A folded sheet pad rocks on the end of each jaw of a pair of hose pliers. This pin holds it there.

- The pad has two cheeks of 1.5 mm, 4.4 mm apart and 7.4 mm over the outside. The jaw between them is 4 mm thick.
- The pad must keep swinging freely, 12.5° each way, after the pin is fastened.
- Holes in pad and jaw are cut to suit the pin.
- Load: 650 N across the axis, from the jaw to both cheeks.
- The jaw must enter a 15 mm space beside a hose clip, measured along the pin and over its ends.
- Wet with coolant, fuel and oil.
- Two per tool: 100,000 a year.

The danger is in the fastening: a plain rivet set hard would squeeze the cheeks onto the jaw and lock the pad. So the shank is stepped. A 6 mm shoulder, 5.9 mm long, passes the first cheek and the jaw and bears on the inside of the second cheek. Only the last 1.5 mm, 4.5 mm in diameter, goes through that cheek and is spun over. The fold stays 4.4 mm open and the pad swings.

Strength is no issue: half the load on the thin end is 325 / 15.9 = 20 MPa. Low-carbon C10C wire is therefore enough, cold-headed in one piece with its steps and then zinc plated.

The domed head is 12.5 mm wide and 2.2 mm high, and the spun tail stands 2 mm proud. Over both ends the jaw measures 11.6 mm, inside the 15 mm allowed.

The part in FreeCAD (millimetres):

```python
"""Pad rivet."""

import math

import FreeCAD as App
import Part
from FreeCAD import Vector

sheet = 1.5  # handles and pads
arm_t = 4
pad_w = arm_t + 0.4 + 2 * sheet
set_ratio, set_h = 1.5, 2  # spun tails
pad_rivet = dict(
    head_d=12.5,
    head_h=2.2,
    steps=[(6, pad_w - sheet), (4.5, sheet)],  # the shoulder keeps the fold open, so that the pad swivels
)
head_rim = 0.4


def shank(steps):
    points, z = [], 0
    for d, length in steps:
        points += [Vector(d / 2, 0, z), Vector(d / 2, 0, z - length)]
        z -= length
    return points


def rivet(head_d, head_h, steps):
    """Domed rivet that hangs from z = 0, with its tail spun over."""
    points = [Vector(head_d / 2, 0, head_rim), Vector(head_d / 2, 0, 0), *shank(steps)]
    r, z = set_ratio * points[-1].x, points[-1].z
    tail_r = 0.75 * set_h

    # the dome is a spherical cap, centred on the axis
    rise = head_h - head_rim
    dome_r = ((head_d / 2) ** 2 + rise**2) / (2 * rise)
    half = math.asin(head_d / 2 / dome_r) / 2
    dome_mid = Vector(dome_r * math.sin(half), 0, head_h - dome_r * (1 - math.cos(half)))

    top = Vector(0, 0, head_h)
    tail_start = Vector(r, 0, z - set_h + tail_r)
    tail_end = Vector(r - tail_r, 0, z - set_h)
    k = tail_r * math.sqrt(0.5)
    tail_mid = Vector(r - tail_r + k, 0, z - set_h + tail_r - k)

    dome = Part.Arc(top, dome_mid, points[0]).toShape()
    side = Part.makePolygon([*points, Vector(r, 0, z), tail_start])
    tail = Part.Arc(tail_start, tail_mid, tail_end).toShape()
    end = Part.makePolygon([tail_end, Vector(0, 0, z - set_h), top])

    profile = Part.Face(Part.Wire([dome, *side.Edges, tail, *end.Edges]))
    return profile.revolve(Vector(0, 0, 0), Vector(0, 0, 1), 360)


result = rivet(**pad_rivet)
Part.show(result)
```
